- This block carries two rocking shafts between a gear case and the fin arms of a stream pump. Fifteen a year, no tooling budget.
- Datum: midway between the shafts, seen from the arm side, x to the right, y up. Shafts at (±32, 0) run in pressed bushes, 14 mm outside and 10 mm long, flanged on the arm side.
- A 14 mm backbone tube passes at (0, 0).
- On the arm side, two posts meet it with M4 inserts 8 mm deep at (0, ±13) and 3 mm dowels at (0, ±22).
- On the gear side, 4 mm axles enter 6 mm deep at (±7.5, 15). M3 screws arrive at (53.6, 7.9) and (−53.6, −7.9). The case outline is two 56 mm circles joined by a web 53 mm high.
- It must stop each arm at ±45° under 3 N m. The arm's pocket is open from 11 to 22.6 mm radius and starts 1.75 mm from this block. With the arm level, its stop faces lie 60° either side of the line to the other shaft.
- Under water and in sun; it must drain.

The stops and the bores decide this part. ASA stands the sun, and printing needs no mould. It is printed floor down as an open cup with a 1 mm floor and 1.4 mm walls. In use it stands on edge, and all its cells drain through the open arm side; the low vent in each side serves only the lower outer cell.

Each stop is a lug from 13 to 21.5 mm radius and 30° wide, so the arm's faces meet it at 45°. It stands 7 mm high. At 17.25 mm radius, 3 N m is 174 N. Acting 4.4 mm above the root, a wedge with a section modulus of 98 mm³, that gives about 8 MPa across the layers. An 8 mm rib from bush seat to bush seat backs both lugs.

The block is 18 mm thick. M4 heads sink 10 mm into the gear side, clear of the gears, and 16 mm screws then fill the 8 mm inserts. Bush seats, dowel holes and axle holes are reamed in one jig, because they set the gear centres and shaft alignment.

The part in CadQuery (millimetres):

```python
"""Vertebra."""

from math import cos, radians, sin, sqrt
import cadquery as cq

ROW = 32
COLLAR_D = 56
WIDE_WEB = 26.5
WEB_R = 6
EDGE, LEAD_IN = 0.6, 0.4
M3_INSERT = 4
M4_CLEAR = 4.5
INSERT_L = 8
SCREW_R = 23
PLATE_SCREW_ANGLE = 20
TIE_SCREW = 13
TIE_SCREW_L = 16
TIE_HEAD_ROOM = 8
DOWEL_SLIP = 3.03
DOWEL_DEPTH = 6
BRIDGE_DOWEL = 22
VERTEBRA_T = 18
VENT_W, VENT_H, VENT_AT, VENT_ANGLE = 8, 4.5, 6, 40  # three-cornered vents, low on both sides, open the lower outer cells
WALL = 1.4
FLOOR = 1
BOSS_D = 8
SEAT_BOSS_D = 19
SPINE_HOLE = 14.1
SEAT_D = 14
LUG_R0 = 13
LUG_R1 = 21.5
LUG_ANGLE = 15
LUG_H = 7
LUG_RIB = 8  # it runs from bush to bush, and holds both lugs upright when the arms strike them
MODULE = 1.25
TEETH = 34
IDLER_TEETH = 12
IDLER_X = MODULE * IDLER_TEETH / 2
IDLER_Y = sqrt((MODULE * (TEETH + IDLER_TEETH) / 2) ** 2 - (ROW - IDLER_X) ** 2)
AXLE_D = 4
ROWS = [(ROW, 0), (-ROW, 0)]


def polar(r, angle):
    return r * cos(radians(angle)), r * sin(radians(angle))


def plate_spots(r):
    """One spot on each collar, at the angle of the plate's screws."""
    x, y = polar(r, PLATE_SCREW_ANGLE)
    return [(way * (ROW + x), way * y) for way in (1, -1)]


PLATE_SPOTS = plate_spots(SCREW_R)
TIE_SPOTS, BRIDGE_DOWELS = ([(0, y), (0, -y)] for y in (TIE_SCREW, BRIDGE_DOWEL))
IDLER_SPOTS = [(IDLER_X, IDLER_Y), (-IDLER_X, IDLER_Y)]


def collars(web, z=0, inset=0):
    """The outline of the two collars and the web between them."""
    r = COLLAR_D / 2 - inset
    y = web - inset
    # the web's fillets touch its straight sides at x, and the collars at (tx, ty)
    reach = COLLAR_D / 2 + WEB_R
    dx = sqrt(reach**2 - (web + WEB_R) ** 2)
    x = ROW - dx
    tx, ty = ROW - dx * r / reach, (web + WEB_R) * r / reach
    return (
        cq.Workplane("XY", origin=(0, 0, z))
        .moveTo(-x, -y)
        .lineTo(x, -y)
        .tangentArcPoint((tx, -ty), relative=False)
        .threePointArc((ROW + r, 0), (tx, ty))
        .tangentArcPoint((x, y), relative=False)
        .lineTo(-x, y)
        .tangentArcPoint((-tx, ty), relative=False)
        .threePointArc((-ROW - r, 0), (-tx, -ty))
        .tangentArcPoint((-x, -y), relative=False)
        .close()
    )


def coring(web, thickness):
    """The hollow of a printed collar: all inside its wall but the ribs and what else is kept."""
    return (
        collars(web, FLOOR, WALL)
        .extrude(thickness)
        .pushPoints(ROWS)
        .rect(COLLAR_D + WEB_R, WALL)
        .cutBlind(thickness)
        .pushPoints(ROWS)
        .rect(WALL, COLLAR_D + WEB_R)
        .cutBlind(thickness)
        # the bush seats, the backbone and the rib between the lugs
        .pushPoints(ROWS + [(0, 0)])
        .circle(SEAT_BOSS_D / 2)
        .cutBlind(thickness)
        .pushPoints([(0, 0)])
        .rect(2 * ROW, LUG_RIB)
        .cutBlind(thickness)
        # the gear case's two axles and its two M3 screws
        .pushPoints([(0, IDLER_Y)])
        .slot2D(2 * IDLER_X + BOSS_D, BOSS_D)
        .cutBlind(thickness)
        .pushPoints(plate_spots(SCREW_R + BOSS_D / 2))
        .slot2D(2 * BOSS_D, BOSS_D, PLATE_SCREW_ANGLE)
        .cutBlind(thickness)
        # for the bridge's posts
        .pushPoints(TIE_SPOTS)
        .circle(TIE_HEAD_ROOM / 2 + WALL)
        .cutBlind(thickness)
        .pushPoints([(0, 0)])
        .rect(BOSS_D, 2 * web)
        .cutBlind(thickness)
    )


def lugs(thickness):
    """The lugs that stop the arms, from the floor up."""
    return (
        cq.Workplane("XY", origin=(ROW, 0, FLOOR))
        .moveTo(*polar(LUG_R0, 180 - LUG_ANGLE))
        .threePointArc((-LUG_R0, 0), polar(LUG_R0, 180 + LUG_ANGLE))
        .lineTo(*polar(LUG_R1, 180 + LUG_ANGLE))
        .threePointArc((-LUG_R1, 0), polar(LUG_R1, 180 - LUG_ANGLE))
        .close()
        .extrude(thickness + LUG_H - FLOOR)
        .mirror("YZ", (0, 0, 0), union=True)
    )


def vents():
    """What the two vents take out of a printed collar's wall."""
    x, y = polar(COLLAR_D / 2, -VENT_ANGLE)
    side = cq.Plane(
        origin=(ROW + x, y, VENT_AT),
        xDir=(*polar(1, 90 - VENT_ANGLE), 0),
        normal=(*polar(1, -VENT_ANGLE), 0),
    )
    return (
        cq.Workplane(side)
        .polyline([(VENT_H / 2, -VENT_W / 2), (VENT_H / 2, VENT_W / 2), (-VENT_H / 2, 0)])
        .close()
        .extrude(2 * WALL, both=True)
        .mirror("YZ", (0, 0, 0), union=True)
    )


top = cq.Workplane("XY", origin=(0, 0, VERTEBRA_T))
underside = cq.Workplane(cq.Plane(origin=(0, 0, 0), xDir=(-1, 0, 0), normal=(0, 0, -1)))

# Two bush seats, with the lugs that stop the arms.
block = (
    collars(WIDE_WEB)
    .extrude(VERTEBRA_T)
    .faces("<Z")
    .edges()
    .chamfer(EDGE)
    .cut(coring(WIDE_WEB, VERTEBRA_T))
    .union(lugs(VERTEBRA_T))
    .cut(vents())
)

block = (
    block.copyWorkplane(underside)
    .pushPoints([(0, 0)])
    .cskHole(SPINE_HOLE, SPINE_HOLE + 2 * LEAD_IN, 90)
    .pushPoints(TIE_SPOTS)
    .cboreHole(M4_CLEAR, TIE_HEAD_ROOM, VERTEBRA_T + INSERT_L - TIE_SCREW_L)
    .pushPoints(IDLER_SPOTS)
    .cskHole(AXLE_D, AXLE_D + 2 * LEAD_IN, 90, DOWEL_DEPTH)
)

result = (
    block.copyWorkplane(top)
    .pushPoints(ROWS)
    .cskHole(SEAT_D, SEAT_D + 2 * LEAD_IN, 90)
    .pushPoints(PLATE_SPOTS)
    .hole(M3_INSERT)
    .pushPoints(BRIDGE_DOWELS)
    .cskHole(DOWEL_SLIP, DOWEL_SLIP + 2 * LEAD_IN, 90)
)
```
